- Shuts in the outer side of a robot's elbow and turns with the forearm, 135° in all.
- Datum: elbow drive's output face z = 0, its axis z, outward positive; x along the forearm.
- The moving yoke under it: a cheek from z 0 to 14, round at radius 41, narrowing to 72 wide and ending at x 83. From x 67 to 83 a plate goes down from it. Two M3 threads in its outer face at x 50, y ±20.
- Drive body: Ø120 below z −10. A fixed ring's face lies at z −56.
- A flat cable, 3.4 mm thick, crosses the cheek with its middle 3.5 mm above it.
- The upper arm's cover leaves a round room of radius 65.5, up to z 24.5, its outer end rounded at 37.5. It is also open for the swing of a nose over the cheek, with 1.5 mm round the nose when the elbow is fully folded.
- Fingers must not reach the gap. Indoors; 100 a year.

Between the drive's 60 mm radius and the 65.5 mm room there are 5.5 mm for a wall and two gaps. A 2.5 mm wall at an outer radius of 64 mm leaves 1.5 mm outside and 1.5 mm along the straight part inside. PA12 printed from powder holds that and needs no tool for a dome with a nose on its side.

The dome's outer end is rounded at 36 mm and stops at z 23, 1.5 mm inside the room. Its rim ends at z −55, so the gap to the fixed ring is 1 mm, too narrow for a finger.

To slip over the cheek, the dome's wall is cut away 76 mm wide from the rim up to the cheek. That alone would leave 15.5 mm open beside the yoke's plate, and a finger would reach the wedge between the fixed drive and the moving plate, which narrows to 7 mm. So each cut edge carries a 2.5 mm wall from y ±38 to ±40.5, out to x 65.5 and from the nose down to the rim; just under the nose it thins to 1.7 mm. It stands 1.5 mm off the plate, too near for a finger, and under the nose's own side, so that the elbow still folds fully. Past the ring the same wedge lies outside this cover. A finger still reaches it there, and it needs a guard of its own.

The nose follows the yoke's cheek. Its roof is 6.1 mm above the cheek inside; the cable's top is at 5.2 mm. Where the yoke's plate passes down, the cover is cut out with 0.5 mm to spare. At the nose's two upright end corners a radius of 8 mm would leave only 0.3 mm of wall outside this cut, too thin to print. They have 4 mm, which leaves 1.7 mm, and the nose's top edge has 3 mm to suit. Two posts stand on the cheek, with the M3 heads sunk in their wells.

CAD program (FreeCAD, mm):

```python
"""Elbow cover."""

import math

import FreeCAD as App
import Part
from FreeCAD import Vector

WALL = 2.5  # arm and head shells
ELBOW_R = 64
ELBOW_EDGE = (30, 36)
CLEAR = {2: 2.4, 2.5: 2.9, 3: 3.4, 4: 4.5, 5: 5.5, 6: 6.6, 8: 9, 10: 11}

FLANGE = 6
LARGE_OUT = 82  # the output flange
LARGE_SEAT = 50 + FLANGE  # the face that the link carries
YOKE_CHEEK = 14  # the cheek's thickness
YOKE_NEAR, YOKE_FAR = 67, 83  # the plate's two faces
YOKE_ROOT = 36  # half width at the corner


def both(v):
    return -v, v


def block(xs, ys, zs):
    """A block between pairs of coordinates."""
    return Part.makeBox(xs[1] - xs[0], ys[1] - ys[0], zs[1] - zs[0], Vector(xs[0], ys[0], zs[0]))


def teardrop(r, reach, half, corner, z):
    """A face round the origin at radius r that runs out to (reach, +-half), where its corners are rounded."""
    lean = math.asin(r / math.hypot(reach, half)) - math.atan2(half, reach)
    u = reach - corner
    v = (r - corner - u * math.sin(lean)) / math.cos(lean)
    turn = math.pi / 2 - lean

    def rim(angle, side):
        return Vector(u + corner * math.cos(angle), side * (v + corner * math.sin(angle)), z)

    def tangent(side):
        return Vector(r * math.cos(turn), side * r * math.sin(turn), z)

    edges = [
        Part.LineSegment(rim(0, -1), rim(0, 1)).toShape(),
        Part.Arc(rim(0, 1), rim(turn / 2, 1), rim(turn, 1)).toShape(),
        Part.LineSegment(rim(turn, 1), tangent(1)).toShape(),
        Part.Arc(tangent(1), Vector(-r, 0, z), tangent(-1)).toShape(),
        Part.LineSegment(tangent(-1), rim(turn, -1)).toShape(),
        Part.Arc(rim(turn, -1), rim(turn / 2, -1), rim(0, -1)).toShape(),
    ]
    return Part.Face(Part.Wire(edges))


ELBOW_COVER_SCREWS, ELBOW_COVER_H = [(50, y) for y in both(20)], YOKE_CHEEK + 9


def screw_post(at, m=3, floor=3, reach=150):
    """A post that stands on the face at `at` and runs up, and the well and hole of its screw."""
    well = {2.5: 5.5, 3: 6.6, 4: 8.6, 5: 10.5}[m]
    post = Part.makeCylinder((well + 3.6) / 2, reach, at)
    hole = Part.makeCylinder(CLEAR[m] / 2, floor + 2, at - Vector(0, 0, 1))
    return post, hole.fuse(Part.makeCylinder(well / 2, reach + 1 - floor, at + Vector(0, 0, floor)))


def elbow_nose(by, z):
    """The outline round the elbow yoke's cheek."""
    return teardrop(LARGE_OUT / 2 + 3.2 + by, YOKE_FAR + 3 + by, YOKE_ROOT + 3.2 + by, 4 + by, z)


def elbow_dome(wall, low, high):
    """The dome over the reducer; inside, its round edge is cut as a few chords: conical steps."""
    r, edge = ELBOW_R - wall, ELBOW_EDGE[1] - wall

    def bend(k):
        angle = math.radians(90 * k / 4)
        return Vector(r - edge + edge * math.cos(angle), 0, high - edge + edge * math.sin(angle))

    foot = [Vector(0, 0, high), Vector(0, 0, low), Vector(r, 0, low), bend(0)]
    if wall:
        profile = Part.makePolygon(foot + [bend(k) for k in range(1, 5)] + foot[:1])
    else:
        edges = [Part.LineSegment(a, b).toShape() for a, b in zip(foot, foot[1:])]
        edges.append(Part.Arc(bend(0), bend(2), bend(4)).toShape())
        edges.append(Part.LineSegment(bend(4), foot[0]).toShape())
        profile = Part.Wire(edges)
    return Part.Face(profile).revolve(Vector(0, 0, 0), Vector(0, 0, 1), 360)


def make_elbow_cover():
    """On the elbow yoke, in its coordinates: a dome over the elbow drive's reducer and a nose over the cheek."""
    low, high = 1 - LARGE_SEAT, ELBOW_COVER_H

    def body(wall):
        top = high - wall - 0.4
        nose = elbow_nose(-wall, -wall).extrude(Vector(0, 0, top + wall))
        nose = nose.makeFillet(3 - wall, [e for e in nose.Edges if e.CenterOfMass.z > top - 0.01])
        return nose.fuse(elbow_dome(wall, low - wall, high - wall)).removeSplitter()

    # the cuts below leave a wall of it on each side, which keeps fingers out beside the yoke's plate
    cover = block((30, YOKE_NEAR - 1.5), both(YOKE_ROOT + 2 + WALL), (low, 1))
    cover = cover.fuse(body(0)).removeSplitter()

    # a skin less its room, with posts left standing in the room
    posts = [screw_post(Vector(x, y, YOKE_CHEEK)) for x, y in ELBOW_COVER_SCREWS]
    room = body(WALL)
    for post, _ in posts:
        room = room.cut(post)
    cover = cover.cut(room)
    for _, hole in posts:
        cover = cover.cut(hole)

    cover = cover.cut(block((YOKE_NEAR - 1, YOKE_FAR + 4), both(60), (-5, 0.5)))
    cover = cover.cut(block((YOKE_NEAR - 1, YOKE_FAR + 1), both(YOKE_ROOT + 0.5), (-5, YOKE_CHEEK + 0.5)))
    cover = cover.cut(block((30, YOKE_NEAR), both(YOKE_ROOT + 2), (low - 1, 0.5)))
    return cover.removeSplitter()


result = make_elbow_cover()
Part.show(result)
```
